A heated honey tank needs an outer wall that closes its dry jacket and carries the lifting handles. Heights are from the ground, angles rightward from the outlet. The wall grips a base pan of 299.04 outside radius, 22 high, with an 8.76 corner. A top ring with a 300.3 inside radius covers it from 855 to 875; its inside corner starts at 869.5, and 12 rivets of 4 mm enter at 863, every 30° from 0°. A 48.3 pipe passes at 0°, 120 high, and a grommet for a 10 mm hole sits at 31.3°, 596 high. At 120°, 392.5 high, an 80 mm access is ringed by six M4 rivet nuts (6.1 holes) on a 104 circle. Handles at 90° and 270° each pull 370 N through four 4 mm rivets, 13° either side, at 721 and 746. A bracket is welded on at 34°, from 578 to 668. It is wiped wet; 200 a year.

The wall carries no honey, only handling loads and a share of what rests on the top ring, so 0.76 mm 304 sheet serves. Each handle rivet takes 370 / 4 = 92 N of the lift, which is 92 / (4.1 × 0.76) = 30 MPa of bearing; their outward pull needs a plate behind.

The blank is laser-cut with its holes, rolled to 300 mm outside radius and TIG-welded at the back. The rivet holes are drilled together with the mating pieces.

With the base pan inside, the foot is rolled 60° round the pan's corner. This grips it without a separate flange, and the edge ends about 0.3 mm clear of the ground.

Four round beads at 170, 230, 690 and 775 stiffen the thin cylinder. They stand 3.8 mm proud and leave the bracket and handle zones plain. The top edge stops at 869.5, where the ring's corner begins, so the ring can seat. The outlet's hole is 48.5, just 0.2 over the pipe, for a close weld.

The model, in FreeCAD:

```python
"""Shell. Its foot is rolled in round the base, and its beads are swaged; the blank is a plain cylinder."""

import math
import FreeCAD as App
import Part
from FreeCAD import Vector

SKIN_T = 0.76
SHEET_T = 1.52
RIVET_HOLE = 4.1
SHELL_R = 300
RIM_Z = 875
BASE_PLAY = 0.2
SPUN_R = 4
BASE_CORNER = 8
CURL = 60
CURL_R = BASE_CORNER + 1.5 * SKIN_T + BASE_PLAY
SHELL_Z0, SHELL_Z1 = SKIN_T + BASE_CORNER, RIM_Z - SHEET_T - SPUN_R
BEADS, BEAD_W, BEAD_H, BEAD_R = (170, 230, 690, 775), 16, 4.5, 5
RIM_RIVETS = [(a, RIM_Z - 12) for a in range(0, 360, 30)]
HANDLE_Z = 757
FOOT_AT = 13
HANDLES = (90, 270)
FOOT_HOLES = (-11, -36)
FOOT_RIVETS = [(s * FOOT_AT, HANDLE_Z + z) for s in (-1, 1) for z in FOOT_HOLES]
HANDLE_RIVETS = [(handle + a, z) for handle in HANDLES for a, z in FOOT_RIVETS]
GATE_Z = 120
TANK_HOLE = 48.5
HEATER_Z = 155
HEATER_PITCH = 25
HEATER_TURNS = 10
HEATER_TOP = HEATER_Z + HEATER_TURNS * HEATER_PITCH
CUT_OUT_Z = HEATER_TOP - HEATER_PITCH / 2
SERVICE_AT, SERVICE_HOLE, GROMMET_HOLE = 120, 80, 10  # the hole through which sensor and cut-out are renewed
SERVICE_BOLTS = [(52 * math.cos(math.radians(a)), 52 * math.sin(math.radians(a))) for a in range(0, 360, 60)]
NUT_HOLE = 6.1
HEATER_BOX_AT = 34
HEATER_BOX_Z = 623
LEAD_AT = (-14, -27)

LEAD_ANGLE, LEAD_Z = HEATER_BOX_AT + math.degrees(LEAD_AT[0] / SHELL_R), HEATER_BOX_Z + LEAD_AT[1]
SERVICE_SCREWS = [(math.degrees(x / SHELL_R), y) for x, y in SERVICE_BOLTS]
SHELL_HOLES = [(0, GATE_Z, TANK_HOLE), (LEAD_ANGLE, LEAD_Z, GROMMET_HOLE), (SERVICE_AT, CUT_OUT_Z, SERVICE_HOLE),
               *[(SERVICE_AT + a, CUT_OUT_Z + z, NUT_HOLE) for a, z in SERVICE_SCREWS]]

r = SHELL_R - SKIN_T / 2
slope = math.atan2(BEAD_H, BEAD_W / 2)
foot = BEAD_W / 2 + BEAD_R * math.tan(slope / 2)

# Bends of the skin's middle line, from the foot up: centre, radius (negative if hollow outside), first and last angle
bends = [((r - CURL_R, SHELL_Z0), CURL_R, -math.radians(CURL), 0)]
for z in BEADS:
    bends += [
        ((r + BEAD_R, z - foot), -BEAD_R, 0, -slope),
        ((r + BEAD_H - BEAD_R / math.cos(slope), z), BEAD_R, -slope, slope),
        ((r + BEAD_R, z + foot), -BEAD_R, slope, 0),
    ]


def bend_points(bend, side):
    """Start, middle and end of a bend, at a distance outward from the middle line."""
    (x, z), radius, a0, a1 = bend
    return [Vector(x + (radius + side) * math.cos(a), 0, z + (radius + side) * math.sin(a))
            for a in (a0, (a0 + a1) / 2, a1)]


# Down the outside, then up the inside
top_outside = Vector(r + SKIN_T / 2, 0, SHELL_Z1)
top_inside = Vector(r - SKIN_T / 2, 0, SHELL_Z1)
profile = []
last = top_outside
for bend in reversed(bends):
    start, middle, end = bend_points(bend, SKIN_T / 2)
    profile += [Part.LineSegment(last, end), Part.Arc(end, middle, start)]
    last = start
for bend in bends:
    start, middle, end = bend_points(bend, -SKIN_T / 2)
    profile += [Part.LineSegment(last, start), Part.Arc(start, middle, end)]
    last = end
profile += [Part.LineSegment(last, top_inside), Part.LineSegment(top_inside, top_outside)]
face = Part.Face(Part.Wire([curve.toShape() for curve in profile]))
shell = face.revolve(Vector(0, 0, 0), Vector(0, 0, 1), 360)

for angle, z, d in SHELL_HOLES + [(*p, RIVET_HOLE) for p in RIM_RIVETS + HANDLE_RIVETS]:
    hole = Part.makeCylinder(d / 2, 10, Vector(0, -SHELL_R - 5, z), Vector(0, 1, 0))
    hole.rotate(Vector(0, 0, 0), Vector(0, 0, 1), angle)
    shell = shell.cut(hole)

result = shell
Part.show(result)
```
